Four jaws and the plunger that shuts them work inside this sleeve, the body of a vial crimper's head. Heights are from its lower end, in mm.

- Nose ring, 48 across, seats at 0: thread M44 x 1 up to 7, then a centring rim of 42.46 up to 11.5.
- Jaws: their beads, 39.5 across, rise to 11.7 as they rock. Above, jaws and rubber ring take 35 across, up to 24.
- Plunger: its 21 mm body must stop at 32. Its 12 mm shank continues upward in a bush 14 outside and 15 long.
- Head spring, 22 outside, stands at 47.
- Head plate: underside at 38, 10 thick, threaded M30 x 1.5. Washers under it leave 53 across.

The jaws pull down with 1,319 N. Return springs lift the whole head with only 15 N. Users unscrew the sleeve for cleaning. 5 to 40 °C, 70% ethanol. 500 a year.

Jaws and plunger must share one axis, so I turn the sleeve and cut the nose ring's register, the jaw chamber and the bush seat in one chucking.

The return springs are weak, so mass counts. In 6061-T6 the sleeve weighs about 0.1 kg, in steel nearly 0.3 kg. Strength allows it: the thinnest wall, outside the M44 thread, sees 1,319 / 289 = 4.6 MPa. Anodising protects the surface.

From below, the bore steps inward. A 42.5 mm register centres the nose ring's rim and ends at 12 mm, just above the rocking beads. The chamber is 36 mm wide, 0.5 mm clear of the rubber ring all round. It ends at 32 mm in a web that stops the plunger and holds the full length of its bush. A 23 mm recess, 1 mm deep, centres the spring.

Outside, 48 mm matches the nose ring and clears the washers by 2.5 mm. A blind 6 mm hole in the back takes a pin spanner.

The part in FreeCAD (millimetres):

```python
"""Sleeve."""

import FreeCAD as App
import Part
from FreeCAD import Vector

HEAD_THREAD = (30, 1.5)
NOSE_THREAD = (44, 1)
LEAD_IN = 0.6
CARRIAGE_T = 40
BLOCK_H = 48
HEAD_PLATE_T = 10
SLEEVE_D = 48
SLEEVE_L = 38
NOSE_SPIGOT = 7
RIM_D = 42.5
HOOK_D, HOOK_DEPTH, HOOK_Z = 6, 3, 33  # hole for a pin spanner DIN 1810 B 45-50 in the sleeve's back
CHAMBER_D, BEAD_ROOM, WEB_T, SHANK_BUSH_D, SHANK_BUSH_L, SPRING_SEAT_D = 36, 12, 16, 14, 15, 23
CARRIAGE_Z = 211
PLATE_Z = CARRIAGE_Z + CARRIAGE_T
BLOCK_Z = PLATE_Z - BLOCK_H
HEAD_Z = BLOCK_Z - 55
FLANGE_Z = HEAD_Z + HEAD_PLATE_T
SLEEVE_Z = HEAD_Z - SLEEVE_L
HEAD_SPRING_Z = FLANGE_Z - WEB_T + SHANK_BUSH_L
HOOK_HOLE = Vector(-SLEEVE_D / 2, 0, HOOK_Z)
REAR = App.Rotation(Vector(0, 1, 0), -90)


def turned(section):
    """Revolves a section of (diameter, z) corners about z."""
    points = [Vector(d / 2, 0, z) for d, z in section]
    half = Part.Face(Part.makePolygon(points + points[:1]))
    return half.revolve(Vector(0, 0, 0), Vector(0, 0, 1), 360)


def pointed(place, d, depth):
    """Blind hole that ends in the drill's point."""
    drill = turned([(0, -depth - 0.3 * d), (d, -depth), (d, depth), (0, depth)])
    return drill.transformed(place.toMatrix())


def stud(size, z, length):
    """Section of an outside thread on a shoulder: relief, crest and chamfer."""
    d, pitch = size
    root = d - 1.4 * pitch
    return [(root, z), (root, z + 2 * pitch), (d, z + 2 * pitch), (d, z + length - 0.7 * pitch), (root, z + length)]


def barrel(d, z0, z1, edge=0.5):
    """Section of a diameter chamfered at both ends."""
    return [(d - 2 * edge, z0), (d, z0 + edge), (d, z1 - edge), (d - 2 * edge, z1)]


SLEEVE_TOP = SLEEVE_L + HEAD_PLATE_T
SLEEVE_OUT = [*barrel(SLEEVE_D, 0, SLEEVE_L, 0.3), *stud(HEAD_THREAD, SLEEVE_L, HEAD_PLATE_T)]
SLEEVE_IN = [(NOSE_THREAD[0] - NOSE_THREAD[1], 0), (NOSE_THREAD[0] - NOSE_THREAD[1], NOSE_SPIGOT + 1.5), (RIM_D, NOSE_SPIGOT + 2),
             (RIM_D, BEAD_ROOM), (CHAMBER_D, BEAD_ROOM), (CHAMBER_D, SLEEVE_TOP - WEB_T)]
SPRING_SEAT = [(SPRING_SEAT_D, SLEEVE_TOP), (SPRING_SEAT_D, HEAD_SPRING_Z - SLEEVE_Z), (SHANK_BUSH_D + 2 * LEAD_IN, HEAD_SPRING_Z - SLEEVE_Z),
               (SHANK_BUSH_D, HEAD_SPRING_Z - SLEEVE_Z - LEAD_IN)]

sleeve = turned([*SLEEVE_OUT, *SPRING_SEAT, (SHANK_BUSH_D, SLEEVE_TOP - WEB_T), *SLEEVE_IN[::-1]])
sleeve = sleeve.cut(Part.makeCylinder(NOSE_THREAD[0] / 2, NOSE_SPIGOT + 0.5))
sleeve = sleeve.cut(pointed(App.Placement(HOOK_HOLE, REAR), HOOK_D, HOOK_DEPTH))

result = sleeve
Part.show(result)
```
